The base is the fixed part of a small outrunner motor; everything else sits on it or turns round it. Heights are from its mounting face, mm.

- Arm below: four M2 screws on a 9 mm circle come up 2.4 to 3 mm.
- Stator: bore 6.24, 4 thick, underside at 5.6, bonded on. Its winding hangs down to 4.7.
- Two flanged bearings, 5 × 2.5 with flanges 6.2 × 0.6. The lower flange is flush with the mounting face; the upper one's outer face is at 11.2. They must be in line.
- The rotor, 18.8 in diameter, turns from height 5.0 upward.
- Three 1.3 mm leads leave toward −x and must be shielded from knocks.

Peak torque is 35 mN·m. A crash can put 31 N sideways at height 19. The motor is cooled by air only. Build rate: 6,000 a year.

Bearing alignment decides the process. The base is turned from 7075-T6 bar, and one 4.99 mm bore runs through for both bearings, reamed in the same chucking as the stator's seat. The lower flange sinks into a 0.6 mm recess in the underside. The upper one rests on the tube's end at 10.6 mm. Lead-ins at both ends start the bearings straight.

Outside, a 6.8 mm column ends in a shoulder at 5.6 mm, and the stator slips over a 6.2 mm seat above it. The tube's wall there is 0.6 mm. Even if it took the whole crash moment, it would see 31 × (19 − 5.6) / 13.6 = about 31 MPa, so it can be this thin.

Milling then leaves four feet, 2.2 mm high, each with an M2 thread of about five turns. Scallops between them save mass. Two ears rise to 4.6 mm, 0.4 mm under the rotor, on either side of a 30° gap where the leads come out.

The model, in CadQuery:

```python
"""Motor base."""

from math import cos, radians, sin, tan
import cadquery as cq

SIDES = (1, -1)
M2 = 2
MOTOR_PCD, FOOT_D, FOOT_H, SCALLOP_R, SCALLOP_AT = 9, 13.4, 2.2, 2, 7  # four M2 on a 9 mm circle
EAR_D, EAR_BORE, EAR_H, EAR_RIM, EAR_ANGLES = 18.4, 14, 4.6, 0.9, (15, 75)
COLUMN_D, SEAT_D, SEAT_Z, TUBE_H = 6.8, 6.2, 5.6, 10.6
FLANGE_T = 0.6
BEARING_SEAT_D = 4.99
FLANGE_SEAT_D = 6.3
LEAD_IN = 0.3


def polar(radius, angle):
    return radius * cos(radians(angle)), radius * sin(radians(angle))


MOTOR_HOLES = [polar(MOTOR_PCD / 2, 45 + 90 * k) for k in range(4)]
LEAD_IN_R = LEAD_IN * tan(radians(30))  # the bores' lead-ins are cones of 60 degrees
BASE_SECTION = [(FLANGE_SEAT_D / 2, 0), (FOOT_D / 2 + 0.2, 0), (FOOT_D / 2 + 0.2, 0.6), (EAR_D / 2, EAR_H - EAR_RIM), (EAR_D / 2, EAR_H), (COLUMN_D / 2, EAR_H),
                (COLUMN_D / 2, SEAT_Z), (SEAT_D / 2, SEAT_Z), (SEAT_D / 2, TUBE_H - 0.2), (SEAT_D / 2 - 0.2, TUBE_H), (BEARING_SEAT_D / 2 + LEAD_IN_R, TUBE_H),
                (BEARING_SEAT_D / 2, TUBE_H - LEAD_IN), (BEARING_SEAT_D / 2, FLANGE_T + LEAD_IN), (BEARING_SEAT_D / 2 + LEAD_IN_R, FLANGE_T), (FLANGE_SEAT_D / 2, FLANGE_T)]


def base_plan():
    """What the base keeps, seen along its axis: four feet, and two ears beside the leads on -x."""
    near, far = EAR_ANGLES
    plan = cq.Workplane("XY").circle(FOOT_D / 2).extrude(TUBE_H)
    for side in SIDES:
        ear = [(0, 0), polar(EAR_D, 180 + side * near), polar(EAR_D, 180 + side * far)]
        plan = plan.union(cq.Workplane("XY").polyline(ear).close().extrude(TUBE_H))
    scallops = cq.Workplane("XY").polarArray(SCALLOP_AT, 0, 360, 4).circle(SCALLOP_R).extrude(TUBE_H)
    return plan.cut(scallops)


result = (
    cq.Workplane("XZ")
    .polyline(BASE_SECTION).close()
    .revolve(360, (0, 0, 0), (0, 1, 0))
    .intersect(base_plan())
    .cut(cq.Workplane("XY", origin=(0, 0, FOOT_H)).circle(EAR_BORE / 2).circle(COLUMN_D / 2).extrude(EAR_H))
    .cut(cq.Workplane("XY").pushPoints(MOTOR_HOLES).circle(M2 / 2).extrude(FOOT_H))
)
```
